- Keeps the inner rings of two 6004 bearings apart on a drone motor's 20 mm shaft, and turns with them.
- The rings' facing sides must be 33 mm apart. They offer a flat from 22 to 27 mm across; inside it, the corners at their bores may be rounded.
- A screw in the shaft's end clamps rings and spacer together with an estimated 10 kN.
- The upper outer ring floats on a wave spring with a working height of 2 mm, so the spacer's length also sets the spring's load.
- Between the bearings, stationary parts begin at 35 mm diameter.
- Up to 2,250 rpm; the motor runs warm.
- 240 a year.

This is a plain tube, and only its end faces need care. If they aren't parallel, the clamp bends the shaft and tilts the rings. So it is turned and bored from 6061-T6 bar, parted off and then faced to 33 mm.

The bore is 20.2 mm. It slides freely over the shaft and still sits close enough to run true. The outside is 24.5 mm, inside the rings' 27 mm flat, so it can't touch a seal, and between the bearings it clears the stationary parts by more than 5 mm all round.

That leaves a ring of 151 mm² under the clamp. 10 kN puts 66 MPa on it, about a quarter of what the alloy takes before it yields. At the end faces the rings' rounded corners may leave only 91 mm² in touch. The pressure there is then 110 MPa, about 40% of yield, which the alloy still bears. Steel would add weight for nothing here. The spacer is left uncoated, so no film upsets its length.

The part in OpenSCAD (millimetres):

```openscad
// Bearing spacer.

$fn = 96;

BASE_LOW = 35;
BASE_TOP = 92;
BEARING_D = 20;
BEARING_W = 12;

SPACER_BORE = BEARING_D + 0.2;
SPACER_D = BEARING_D + 4.5;
SPACER_L = BASE_TOP - BASE_LOW - 2 * BEARING_W;

eps = 0.01;

module sleeve(bore, outside, length) {
    difference() {
        cylinder(d = outside, h = length);
        translate([0, 0, -eps])
            cylinder(d = bore, h = length + 2 * eps);
    }
}

sleeve(SPACER_BORE, SPACER_D, SPACER_L);
```
